Under the lower run of each drive chain in a pipe crawler, something has to keep the steel chain from rubbing on the aluminium case when it sags. The piece lies on the flat bottom of a channel 11.5 mm wide, whose straight part reaches 52 mm one way and 61.5 mm the other from an M6 tensioning screw in the shortest case; the chain's underside runs 1.2 mm above that bottom. The screw comes up through the bottom 4.5 mm from the channel's inner wall, grease enters through a 5 mm port on the same line 16 mm further forward, left and right cases are mirror images, and 120 pieces are needed a year.

Only 1.2 mm is free under the chain, so I use 1 mm acetal sheet. A taut chain clears it by about 0.2 mm, and a sagging one lands on plastic instead of the case.

The outline is a plain rectangle with two holes, so it is laser-cut and needs no tool. At 104 mm it reaches 52 mm each way from the screw and stays on the straight part of the shortest channel. Its width of 11.3 mm leaves 0.1 mm on each side.

The screw itself holds the strip in place, through a 6.6 mm hole; no glue or other fastener is needed. That hole and the 4 mm grease hole lie 1.25 mm off the strip's centre line, to match the screw. Turned over, the same strip fits the mirrored cases.

The model, in CadQuery:

```python
"""Wear strip. ."""

import cadquery as cq

CLEARANCE = {2: 2.4, 2.5: 2.9, 3: 3.4, 4: 4.5, 5: 5.5, 6: 6.6}  # ISO 273 medium
CASE_W = 18
CASE_FLOOR = 6.5
GUIDE_PLAY = 0.1
GUIDE_T = CASE_W - CASE_FLOOR - 2 * GUIDE_PLAY
STRIP_L, STRIP_T = 104, 1  # wear strip under the lower run
JACK_X = 11
CASE_PORT = 16


def middle(ys):
    return (ys[0] + ys[-1]) / 2


STRIP_HOLES = [(0, CLEARANCE[6]), (CASE_PORT, 4)]  # for the jack screw, which keeps it in place, and for the grease

strip = (
    cq.Workplane("XY")
    .center(0, JACK_X - middle((CASE_FLOOR, CASE_W)))
    .rect(STRIP_L, GUIDE_T)
    .extrude(STRIP_T)
    .edges("|Z")
    .fillet(1)
)
for x, d in STRIP_HOLES:
    strip = strip.cut(cq.Workplane("XY").moveTo(x, 0).circle(d / 2).extrude(STRIP_T))

result = strip
```
